Under four arms of a spraying drone hangs a tube with a spray head at its end. This part joins the tube to the motor housing.

- Housing: flat underside about 36 mm wide, with bosses for 3.5 mm tapping screws at (±22.5, ±10) mm round an 11 mm cable hole. The long side lies along the arm.
- Tube: 28 mm outside, 25 mm inside. It leans 7° sideways from square to the underside. Its upper end is 9 mm below the underside, measured along its axis.
- A 3.5 mm cable runs from the housing down into the tube.
- The spray head weighs 0.4 kg and hangs about 300 mm down. Allow 2 g in any direction.
- The tube must come off for repair without disturbing the housing.
- Pesticide and washing. 4,000 a year.

The awkward feature is the 7° lean. Moulding gives it for nothing: the flange is slanted to the spigot, and the mould parts on that slanted face. Glass-filled nylon is stiff enough and doesn't corrode.

The flange is 56 × 33 mm and 4.5 mm thick, with four screw holes. Below it a short collar matches the tube's 28 mm outside and ends in a shoulder, against which the tube stops.

A spigot then goes 37 mm into the tube. It is 24.6 mm across at the top, a close fit in the 25 mm bore, and tapers slightly for the mould. A 4.2 mm cross hole, 36 mm below the housing, takes one M4 bolt through tube and spigot, and that alone frees the tube.

The spigot is hollow, about 19 mm inside, so the cable passes beside the bolt and the wall stays even. A side load of 8 N at 300 mm gives 2.4 N·m, or under 3 MPa at the shoulder.

The part in CadQuery (millimetres):

```python
"""Post foot. z runs up the tube's axis, from where it meets the housing's underside; that underside is FOOT_FACE, 7 degrees off level here."""

from math import cos, radians, sin
import cadquery as cq

FOOT_SCREWS, FOOT_T = [(x, y) for x in (-22.5, 22.5) for y in (-10, 10)], 4.5
POST_D = 28
POST_WALL = 1.5
POST_TOP = 9
POST_BOLTS = (36, 178)
POST_LEAN = 7

FOOT_FACE = cq.Plane(
    origin=(0, 0, 0),
    xDir=(1, 0, 0),
    normal=(0, -sin(radians(POST_LEAN)), cos(radians(POST_LEAN))),
)
# Looking down from above the foot: drafted features narrow towards -z
DOWN = cq.Plane(origin=(0, 0, 4), xDir=(1, 0, 0), normal=(0, 0, -1))

r = POST_D / 2 - POST_WALL - 0.18

plate = (
    cq.Workplane(DOWN)
    .placeSketch(cq.Sketch().rect(56, 33).vertices().fillet(6))
    .extrude(12, taper=1)
    .cut(cq.Workplane(FOOT_FACE).workplane(offset=-FOOT_T).rect(100, 100).extrude(-20))
)

post = (
    cq.Workplane("XZ")
    .polyline([
        (0, 3),
        (POST_D / 2 + 0.3, 3),
        (POST_D / 2, -POST_TOP),
        (r, -POST_TOP),
        (r - 0.35, -45),
        (r - 1, -46),
        (0, -46),
    ])
    .close()
    .revolve(360, (0, 0, 0), (0, 1, 0))
)

bore = cq.Workplane(DOWN).circle(19.6 / 2).extrude(51, taper=0.6)

screw_holes = (
    cq.Workplane("XY", origin=(0, 0, -8))
    .pushPoints([(x, y * cos(radians(POST_LEAN)) + 0.2) for x, y in FOOT_SCREWS])
    .circle(4.2 / 2)
    .extrude(12)
)

bolt_hole = (
    cq.Workplane("XZ")
    .center(0, -POST_BOLTS[0])
    .circle(4.2 / 2)
    .extrude(20, both=True)
)

result = (
    plate.union(post)
    .cut(cq.Workplane(FOOT_FACE).rect(100, 100).extrude(20))
    .cut(bore)
    .cut(screw_holes)
    .cut(bolt_hole)
)
```
